- Widens a 12 mm thick steel lever where it turns on a pin, and holds the bush. All widths are measured about the lever's middle plane.
- Lever: S235, with a hole of 32.3, to which the part is joined for good.
- Bush: 16 inside, 18 outside, 20 long, pressed in.
- The lever swings between two cheeks. At one end they are 30 apart, at the other 32; the same part serves both.
- The lever turns by about 28 degrees, a few times a minute, with up to 2 kN on the pin.
- Dust and oil mist, seldom greased.
- 480 a year.

A 12 mm lever is too thin to hold a 20 mm bush or to stay upright between its cheeks. I turn a short sleeve from S235 and weld it into the lever's hole. At 28 long it leaves 1 on each side between the nearer cheeks and 2 between the wider ones, so it limits the lever's sideways lean without binding.

The outside is 32 and drops into the hole with 0.3 to spare. Around the bush 7 mm of wall is left, enough to stay stiff while the bush is pressed in. On the bush 2 kN over 16 x 20 is 6 MPa, light duty for a dry composite lining.

The bore of 18 is reamed after welding, parallel to the one at the lever's other end, since the weld shrinks and tilts it. Every edge has a chamfer of 0.5, which also leads the bush in.

CAD program (build123d, mm):

```python
"""Lever boss."""

from functools import cache
from build123d import *

BOSS_D = 32
BUSH_D = 18
EYE_W = 28


def half_section(*corners):
    """Half the section of a round piece, from corners (diameter, z) or (diameter, z, chamfer)."""
    points, outline = [Vector(c[0] / 2, c[1]) for c in corners], []
    for k, (corner, point) in enumerate(zip(corners, points)):
        neighbours = points[k - 1], points[(k + 1) % len(points)]
        outline += [point + (n - point).normalized() * corner[2] for n in neighbours] if len(corner) > 2 else [point]
    with BuildSketch(Plane.XZ) as section:
        Polygon(*outline, align=None)
    return section.sketch


@cache
def make_lever_boss():
    half = EYE_W / 2
    with BuildPart() as boss:
        revolve(half_section((BUSH_D, -half, 0.5), (BOSS_D, -half, 0.5), (BOSS_D, half, 0.5), (BUSH_D, half, 0.5)), Axis.Z)
    return boss.part


result = make_lever_boss()
```
